Cooling water enters and leaves an RF generator through two of these, 800 a year. Each joins a copper tube to a screwed nipple, outside the case.

- Distances run outwards from the front face of a cold plate, against which the part rests.
- The tube is 12 mm outside and 10 mm in bore. It projects 10 mm from the plate and must be joined for good.
- A 1.5 mm panel with a 26 mm hole is slipped over the part afterwards.
- Outside the panel, from 1.5 to 11.5 mm, a fixed fork with a 21.3 mm wide slot is ready to hold the part against turning.
- The nipple has a taper thread R3/8, enters by 10 mm and is sealed with tape. Hoses are tightened to 30 N·m.
- Water at 6 bar, treated for copper and stainless steel. The bore may not narrow below the tube's.

Stainless 304 suits the water and can be silver-brazed to copper. The part is round apart from two flats, so it is turned from bar and the flats are milled.

A 25 mm diameter passes the panel's hole with 0.5 mm a side and leaves 4.2 mm of wall around the Rp 3/8 thread. The thread is 15 mm deep, for a nipple that enters by 10, with 2.5 mm of run-out behind it for the tool.

The tube's socket is 12.1 mm in bore and 10 mm deep, which leaves a brazing gap of 0.05 mm a side. Between socket and thread a 2 mm shoulder with a 10 mm bore stops the tube and keeps the full passage.

Two flats 21 mm apart run 11.6 mm from the inner end, just past the fork, so that the fork takes the spanner's torque once its play of about 1° is used up.

The model, in build123d:

```python
"""Water boss. Silver-brazed on the tube's end, outside the case."""

from build123d import *

UP = (0, 0, 1)
DOWN = (0, 0, -1)
ON, UNDER = (Align.CENTER, Align.CENTER, Align.MIN), (Align.CENTER, Align.CENTER, Align.MAX)
T = 1.5
BOSS_D = 25
BOSS_L = 28 + T
BOSS_FLATS = (21, 11.6)
TUBE_SEAT = (12.1, 10)
TUBE_D = 12
TUBE_WALL = 1
PIPE_D = 16.66
PIPE_CORE = 14.95
PIPE_DEPTH = 15
PIPE_RUNOUT = 2.5


def at(point, way=UP):
    return Plane(point, z_dir=way).location


def block(x, y, z, mode=Mode.ADD):
    """A box between two values on each axis."""
    with Locations(tuple(sum(span) / 2 for span in (x, y, z))):
        Box(*[abs(b - a) for a, b in (x, y, z)], mode=mode)


def holes(points, way, d, depth):
    with Locations(*[at(p, way) for p in points]):
        Cylinder(d / 2, depth, align=UNDER, mode=Mode.SUBTRACT)


with BuildPart() as boss:
    Cylinder(BOSS_D / 2, BOSS_L, align=ON)
    chamfer(boss.edges().sort_by(Axis.Z)[-1], 0.5)
    for d, depth in ((PIPE_D, PIPE_DEPTH), (PIPE_CORE, PIPE_DEPTH + PIPE_RUNOUT), (TUBE_D - 2 * TUBE_WALL, BOSS_L)):
        holes([(0, 0, BOSS_L)], UP, d, depth)
    holes([(0, 0, 0)], DOWN, *TUBE_SEAT)
    for s in (-1, 1):
        block((s * BOSS_FLATS[0] / 2, s * BOSS_D), (-BOSS_D, BOSS_D), (0, BOSS_FLATS[1]), Mode.SUBTRACT)

result = boss.part
```
